The rod joins an air piston to two levers in a gripper. Datum: axis of the cross pin that carries the levers.

1. Upper end: fits a piston socket 8 mm across and 7 mm deep, whose floor is 43 mm above the pin. An M4 bolt comes through a 4.5 mm hole in that floor, enters the rod by 8 mm and is tightened to 3 N m.
2. It slides 7 mm in a bronze bush of 8 mm bore and through a rubber seal, which is already in place when the rod is pushed in.
3. Cross pin: 4.98 mm across, with 12.1 mm between its head and its clip.
4. The two lever forks lie side by side on the pin, up to 6 mm thick together, and rise up to 6.7 mm above its axis.
5. Room: a bore 17 mm across. With the rod up, the cylinder is 14 mm above the pin; with it down, a cover is 5.9 mm below.
6. Force: 643 N push, 603 N pull. Air may be damp.

Quantity: 500 a year.

Damp air and a sliding seal call for stainless steel. 303 turns well and is strong enough. The bolt loads it most: 3 N m clamp the rod's end to the socket's floor with about 3 / (0.2 × 0.004) = 3750 N. Between the end's 7.4 mm edge and the 4.5 mm bolt hole 27 mm² bear, which makes 140 MPa, or 162 MPa with the whole 643 N push on top; 303 yields from about 190 MPa. The pull is small beside that: round the M4 thread 37 mm² are left, so 603 N gives 16 MPa.

The rod is turned in one piece with its clevis, then slotted and reamed. The stem is ground to 7.97 mm for bush and seal, and its top has a slim lead-in so that it can't cut the seal.

The clevis is 15 mm across, to pass the 17 mm bore, and flattened to 12 mm, which leaves the pin 0.1 mm of end play. Its gap is 6.2 mm wide for the two forks. The gap ends 7.5 mm above the pin, 0.8 mm clear of the forks, with 4 mm of solid metal over it. Below the pin the clevis reaches 4.5 mm and stays 1.4 mm off the cover. Each cheek is 2.9 mm thick: 322 / (2.9 × 4.98) = 22 MPa under the pin.

CAD program (OpenSCAD, mm):

```openscad
// Rod. The cross pin's axis is y.

$fn = 96;

LEAD = 0.3;  // lead-in at the mouth of a hole or seat
FINE_LEAD = 0.2;  // of a thread or shallow seat
TAP_DRILL = 3.3;
FLOOR = 15;
ROD_D = 8;
HOUSING_H = 38;
PIVOT_Z = 18.5;
JAW_PROUD = 2.5;
PIN_DROP = 1.5;  // cross pin below the pivots, jaws open
ROD_SOCKET = 7;
BOLT_D = 4;
ROD_PLAY = 0.03;
ROD_LEAD = 0.8;
ROD_THREAD = 9.5;
ROD_DRILLED = 12;
CLEVIS_D = 15;
CLEVIS_W = 12;
CLEVIS_GAP = 6.2;
CLEVIS_BELOW = 4.5;
CLEVIS_ABOVE = 11.5;
CLEVIS_THROAT = 7.5;
PIN_D = 5;
FINGER_L = 64;
JAW_Z = FINGER_L;
HOUSING_Z = JAW_Z + JAW_PROUD;
BODY_Z = HOUSING_Z + HOUSING_H;
PISTON_Z = BODY_Z + FLOOR;
LEVER_Z = HOUSING_Z + PIVOT_Z;
PIN_Z = LEVER_Z - PIN_DROP;
ROD_TOP = PISTON_Z + ROD_SOCKET - PIN_Z;
eps = 0.01;

// A flat-bottomed hole with a chamfered mouth.
module seat(d, depth, lead = LEAD) {
    rotate_extrude()
        polygon([
            [0, -depth],
            [d / 2, -depth],
            [d / 2, -lead],
            [d / 2 + lead, 0],
            [d / 2 + lead, eps],
            [0, eps]
        ]);
}

module tapped(size, drill, thread, drilled) {
    seat(size, thread, FINE_LEAD);
    translate([0, 0, -drilled])
        cylinder(d = drill, h = drilled);
}

module turned() {
    r = CLEVIS_D / 2;
    rod_r = (ROD_D - ROD_PLAY) / 2;
    rotate_extrude()
        polygon([
            [0, -CLEVIS_BELOW],
            [r - LEAD, -CLEVIS_BELOW],
            [r, -CLEVIS_BELOW + LEAD],
            [r, CLEVIS_ABOVE - LEAD],
            [r - LEAD, CLEVIS_ABOVE],
            [rod_r, CLEVIS_ABOVE],
            [rod_r, ROD_TOP - ROD_LEAD],  // lead-in for the rod seal
            [ROD_D / 2 - LEAD, ROD_TOP],
            [0, ROD_TOP]
        ]);
}

difference() {
    intersection() {
        turned();
        cube([CLEVIS_D + 2, CLEVIS_W, 3 * ROD_TOP], center = true);
    }
    translate([-CLEVIS_D / 2 - 1, -CLEVIS_GAP / 2, CLEVIS_THROAT - CLEVIS_D])
        cube([CLEVIS_D + 2, CLEVIS_GAP, CLEVIS_D]);
    translate([0, -CLEVIS_W / 2, 0])
        rotate([90, 0, 0])
            seat(PIN_D, CLEVIS_W + eps);
    translate([0, 0, ROD_TOP])
        tapped(BOLT_D, TAP_DRILL, ROD_THREAD, ROD_DRILLED);
}
```
